Twelve tool grippers sit on this horizontal disc at 30° steps and a hub turns it from above. In each gripper's direction, x outward from the axis, its flat steel tang lies on the upper face with M6 screws at x = 139, y = ±23 and 5 mm dowels at x = 127.5, y = ±23. The steel needs support as far out as possible, but from a radius of 150 mm the gripper's plastic hangs 3.5 mm below that face. The hub has a 50 mm spigot 3 mm long and eight M6 threads on a 94 mm circle, starting at 15°. A sensor's M6 target screw stands at 77.5 mm radius, at 150°. Each gripper carries 15 N at 209 mm, and the drive can give 60 N m. Make 600 a year, for a dusty workshop.

The disc locates twelve grippers against one axis, so the recess and all the dowel holes must come from one zero. I laser cut a blank from 6061 precision plate, mill it, ream and tap it, and anodise it.

It is 16 mm thick, so M6 screws and dowels both get 12 mm of hold below the tang. All holes for the grippers go right through and are countersunk on the underside, where the taps run out.

The diameter is 300 mm, but the top 4 mm is cut back to 298. The steel is supported to a radius of 149 mm, and the plastic beside it keeps 1 mm of room.

A recess 50 mm in diameter and 4 mm deep takes the hub's spigot with 1 mm to spare below it. It is blind, so the underside stays closed at the centre. Eight 6.6 mm clearance holes let the hub screws come up from below.

CAD program (build123d, mm):

```python
"""Disc."""

from math import cos, radians, sin
from build123d import *

POCKETS = 12
DISC_D, DISC_T, DISC_CHAMFER = 300, 16, 1
REBATE_D, REBATE_H = 298, 4  # room for the forks' plastic
FORK_SCREW_R, FORK_DOWEL_R, FORK_HOLE_Y = 139, 127.5, 23
DOWEL_D = 5
SCREW_SINK_D, SMALL_SINK_D = 8.5, 7.5
HUB_SCREW_R, HUB_SCREWS, HUB_SCREW_START = 47, 8, 15
HOME_R, HOME_ANGLE = 77.5, 150
SPIGOT_D = 50
RECESS_H = 4
RECESS_CHAMFER = 0.5
CLEAR = {4: 4.5, 6: 6.6, 8: 9}
UP = (Align.CENTER, Align.CENTER, Align.MIN)


def turned(point, angle):
    c, s = cos(radians(angle)), sin(radians(angle))
    return point[0] * c - point[1] * s, point[0] * s + point[1] * c


def ring(points, count, start=0):
    return [turned(point, start + 360 * k / count) for k in range(count) for point in points]


def pairs(xs, y):
    return [(x, side * y) for x in xs for side in (-1, 1)]


FORK_SCREW_AT, FORK_DOWEL_AT = pairs([FORK_SCREW_R], FORK_HOLE_Y), pairs([FORK_DOWEL_R], FORK_HOLE_Y)
HUB_AT, HOME_AT = ring([(HUB_SCREW_R, 0)], HUB_SCREWS, HUB_SCREW_START), [turned((HOME_R, 0), HOME_ANGLE)]

with BuildPart() as disc:
    Cylinder(DISC_D / 2, DISC_T - REBATE_H, align=UP)
    Cylinder(REBATE_D / 2, DISC_T, align=UP)
    chamfer(disc.edges().sort_by(Axis.Z)[0], DISC_CHAMFER)
    with Locations((0, 0, DISC_T)):
        Hole(SPIGOT_D / 2, RECESS_H)
    chamfer(disc.edges().group_by(Axis.Z)[-1].sort_by(SortBy.RADIUS)[0], RECESS_CHAMFER)
    with Locations(HUB_AT):
        Hole(CLEAR[6] / 2)
    for points, d, sink in ((ring(FORK_SCREW_AT, POCKETS), 6, SCREW_SINK_D), (ring(FORK_DOWEL_AT, POCKETS), DOWEL_D, SMALL_SINK_D), (HOME_AT, 6, SMALL_SINK_D)):
        with Locations(points), Locations(Rot(X=180)):
            CounterSinkHole(d / 2, sink / 2, counter_sink_angle=90)

result = disc.part
```
